- Keeps rain out where three leads enter a camera gimbal's electronics box.
- Leads: round, 1.6 mm thick. They may lie anywhere in the opening and are threaded before their plugs are fitted.
- Opening: a notch in a 1.5 mm aluminium wall, 14 mm wide and 4 mm high from its floor to the flat plate that is screwed down over it.
- The leads move slightly as the gimbal swings on its dampers.
- Sealant may be used against the wall.
- Outdoors, 0 to 40 °C. 300 a year.

EPDM stands weather and stays soft in the cold. The gland is laser-cut from 1.5 mm sheet, as thick as the wall, so it needs no mould.

It fills the notch's 14 mm width but is 4.5 mm high in a 4 mm opening. Screwing down the plate squeezes it by 0.5 mm, which closes the top joint and presses the rubber round the leads.

The three holes are 1.6 mm, the same as the leads, so the squeeze has no gap to take up first. They are 3 mm apart, with 1.4 mm of rubber between them. Their centres lie 1.8 mm above the floor, which leaves 1 mm below. The leads are threaded without plugs, so the holes need no slits that could leak.

CAD program (FreeCAD, mm):

```python
"""Lead gland. Stands in the notch of the gimbal's base; its own y runs up."""

import FreeCAD as App
import Part
from FreeCAD import Vector

BASE_WALL = 1.5
BASE_NOTCH = 14
GLAND_H, GLAND_PITCH, GLAND_HOLE, GLAND_HOLE_Z = 4.5, 3, 1.6, 1.8  # rubber in the notch, which the gimbal plate squeezes by 0.5 round the three leads

gland = Part.makeBox(BASE_NOTCH, GLAND_H, BASE_WALL, Vector(-BASE_NOTCH / 2, 0, 0))
for x in (-GLAND_PITCH, 0, GLAND_PITCH):
    gland = gland.cut(Part.makeCylinder(GLAND_HOLE / 2, BASE_WALL + 2, Vector(x, GLAND_HOLE_Z, -1)))

result = gland
Part.show(result)
```
